This piece is the floor and back wall of an instrument head, 352 wide. Datum: x from the middle, y back from the front, z up from the underside, in mm.

End plates (middles x ±171) take M3 at the back, z 25, 125, 225, and below, y 36, 128. The rear face is y 142; a cover lies on top at z 248, another ends at y 24. Posts, 60 deep, pass at y 85, inner faces x ±158.

Back wall (x, z): rocker switch 19.4 × 13 (140, 225); 12 mm inlet (140, 195); D-sub 9 (95, 225), (95, 200); USB B (45, 200), screws 27 apart; 37 mm pump motor (-128, 70), M3 on a 46 square; 16 mm socket (-130, 145); M4 clips (20, 184), (32, 100), (58, 155), (58, 80), (112, 184), (-95, 112).

Floor: board at z 10, M3 at x -102, -13, 76, y 69, 129; shield, M3 at y 44, x -130 to 110 every 60.

The drivers need air.

Floor and wall carry the board, the sockets and the pump, so one L-shaped sheet with a single bend keeps them in register and lets the electronics be fitted on the bench. It is 2 mm 5052-H32, which bends at a 2 mm inside radius without cracking. All openings are laser-cut in the flat, and the piece is powder coated.

Ten M3 screws tie it to the end plates, so it also squares the head. The floor starts at y 24.5, half a millimetre behind the front cover. Notches 61 long at both ends clear the posts by 0.5.

Two millimetres hold too little thread. The pump and clips therefore get clinch nuts, and the board six clinched standoffs, 8 mm above the floor. The shield's screws pass through plain holes from below.

Two groups of eight slots, 4 by 36, one low and one high on the wall, let warm air rise through.

The model, in build123d:

```python
"""Chassis."""

from build123d import *

FRONT = (0, -1, 0)
BACK = (0, 1, 0)
DOWN = (0, 0, -1)
UP = (0, 0, 1)
BOTH = (-1, 1)
CLEAR = {2.5: 2.9, 3: 3.4, 4: 4.5, 5: 5.5, 6: 6.6}
CLINCH = {3: (4.2, 6.3, 1.5), 4: (5.4, 7.9, 2)}  # shank, body, height
POST_X, POST_T, POST_Y, POST_W = 164, 12, 458, 60
HEAD_Y = 373
HEAD_W, HEAD_H, SKIN = 352, 250, 2
HEAD_D = 142
FRONT_SCREW_Z = (123, 140)
CHIN_D = 24
END_T = 10
END_X = HEAD_W / 2 - END_T
TOP_SCREW_Y, BACK_SCREW_Z, UNDER_SCREW_Y = (70, 125), (25, 125, 225), (17, 36, 128)
SHIELD_Y = 56
SHIELD_FOOT = 20
SHIELD_SCREW_X = range(-130, 111, 60)
BOARD_AT = (-13, 99, 10)
BOARD_HOLE_AT = (89, 30)
SWITCH_AT, INLET_AT, USB_AT, SERIAL_AT = (140, 225), (140, 195), (45, 200), ((95, 225), (95, 200))
PUMP_AT, PUMP_PITCH, ELBOW_AT = (-128, 70), 46, (-130, 145)
LOOP_CLIP_AT, TAIL_CLIP_AT, TRUNK_CLIP_AT = (20, 184), (32, 100), ((58, 155), (58, 80))  # their screws, on the back wall
SUPPLY_CLIP_AT = (112, 184)
TOWER_CLIP_AT = (-95, 112)
VENT_AT, VENT, VENT_PITCH, VENT_COUNT = ((20, 45), (-55, 190)), (4, 36), 9, 8


def seats(way, *points):
    """Places on a face that looks that way."""
    return [Location(Plane(origin=p, z_dir=way)) for p in points]


def lifted(places, by):
    return [p * Location((0, 0, by)) for p in places]


def square(pitch):
    return [(a * pitch / 2, b * pitch / 2) for a in BOTH for b in BOTH]


def corners(sketch, *points):
    return [sketch.vertices().sort_by_distance((*p, 0))[0] for p in points]


def drilled(places, d, depth):
    with Locations(*places):
        Hole(d / 2, depth)


def folded(plane, points, t, radii=None):
    """The section of a bent sheet: the points run anticlockwise along its outside."""
    line = [Vector(p) for p in points]
    inward = [Vector(a.Y - b.Y, b.X - a.X).normalized() * t for a, b in zip(line, line[1:])]
    inside = [line[0] + inward[0], *(p + a + b for p, a, b in zip(line[1:], inward, inward[1:])), line[-1] + inward[-1]]
    with BuildSketch(plane) as section:
        Polygon(*line, *inside[::-1], align=None)
        for p, q, r in zip(line[1:], inside[1:], radii or [t] * (len(line) - 2)):
            fillet(corners(section, (p.X, p.Y)), r + t)
            fillet(corners(section, (q.X, q.Y)), r)
    return section.sketch


def lower_cover_screws(x):
    return seats(FRONT, (x, 0, FRONT_SCREW_Z[0])) + seats(DOWN, (x, UNDER_SCREW_Y[0], 0))


def upper_cover_screws(x):
    return seats(FRONT, (x, 0, FRONT_SCREW_Z[1])) + seats(UP, *[(x, y, HEAD_H) for y in TOP_SCREW_Y])


def chassis_screws(x):
    return seats(BACK, *[(x, HEAD_D, z) for z in BACK_SCREW_Z]) + seats(DOWN, *[(x, y, 0) for y in UNDER_SCREW_Y[1:]])


def on_back(*spots):
    return seats(BACK, *[(x, HEAD_D, z) for x, z in spots])


EDGE_X = [s * (END_X + END_T / 2) for s in BOTH]
LOWER_SCREWS, UPPER_SCREWS, CHASSIS_SCREWS = ([p for x in EDGE_X for p in f(x)] for f in (lower_cover_screws, upper_cover_screws, chassis_screws))
WALL_CLIPS = on_back(LOOP_CLIP_AT, TAIL_CLIP_AT, *TRUNK_CLIP_AT, SUPPLY_CLIP_AT, TOWER_CLIP_AT)
SHIELD_SCREWS = seats(DOWN, *[(x, SHIELD_Y - SHIELD_FOOT / 2 - 2, 0) for x in SHIELD_SCREW_X])
BOARD_HOLES = [(a * BOARD_HOLE_AT[0], b * BOARD_HOLE_AT[1]) for a in (-1, 0, 1) for b in BOTH]
STANDOFFS = seats(UP, *[(BOARD_AT[0] + x, BOARD_AT[1] + y, 0) for x, y in BOARD_HOLES])
PUMP_SCREWS = on_back(*[(PUMP_AT[0] + x, PUMP_AT[1] + z) for x, z in square(PUMP_PITCH)])
SERIAL_PITCH, USB_PITCH = 25, 27  # D-sub 9; USB B panel socket
PORT_SCREWS = on_back(*[(USB_AT[0] + s * USB_PITCH / 2, USB_AT[1]) for s in BOTH])

with BuildPart() as chassis:
    extrude(folded(Plane.YZ, [(CHIN_D + 0.5, 0), (HEAD_D, 0), (HEAD_D, HEAD_H - SKIN)], SKIN), amount=HEAD_W / 2, both=True)
    with BuildSketch():  # the posts pass here
        with Locations(*[(s * HEAD_W / 2, POST_Y - HEAD_Y) for s in BOTH]):
            Rectangle(HEAD_W - 2 * POST_X + POST_T + 1, POST_W + 1)
    extrude(amount=SKIN, mode=Mode.SUBTRACT)
    with BuildSketch(Plane.XZ.offset(-HEAD_D)):
        with Locations(SWITCH_AT):
            Rectangle(19.4, 13)  # 21 x 15 rocker switch
        with Locations(*SERIAL_AT):
            RectangleRounded(20.5, 11.4, 2)  # D-sub 9, mounted from behind
            SlotCenterToCenter(SERIAL_PITCH, CLEAR[3])
        with Locations(USB_AT):
            RectangleRounded(13, 12, 1)  # USB B
        with Locations(*VENT_AT):
            with GridLocations(VENT_PITCH, 0, VENT_COUNT, 1):
                SlotOverall(VENT[1], VENT[0], rotation=90)
    extrude(amount=SKIN, mode=Mode.SUBTRACT)
    drilled(on_back(INLET_AT), 12.2, SKIN)
    drilled(on_back(PUMP_AT), 39, SKIN)
    drilled(on_back(ELBOW_AT), 16.2, SKIN)  # GX16 panel socket
    drilled(WALL_CLIPS, CLINCH[4][0], SKIN)
    drilled(CHASSIS_SCREWS + SHIELD_SCREWS + PORT_SCREWS, CLEAR[3], SKIN)
    drilled(PUMP_SCREWS + lifted(STANDOFFS, SKIN), CLINCH[3][0], SKIN)

result = chassis.part
```
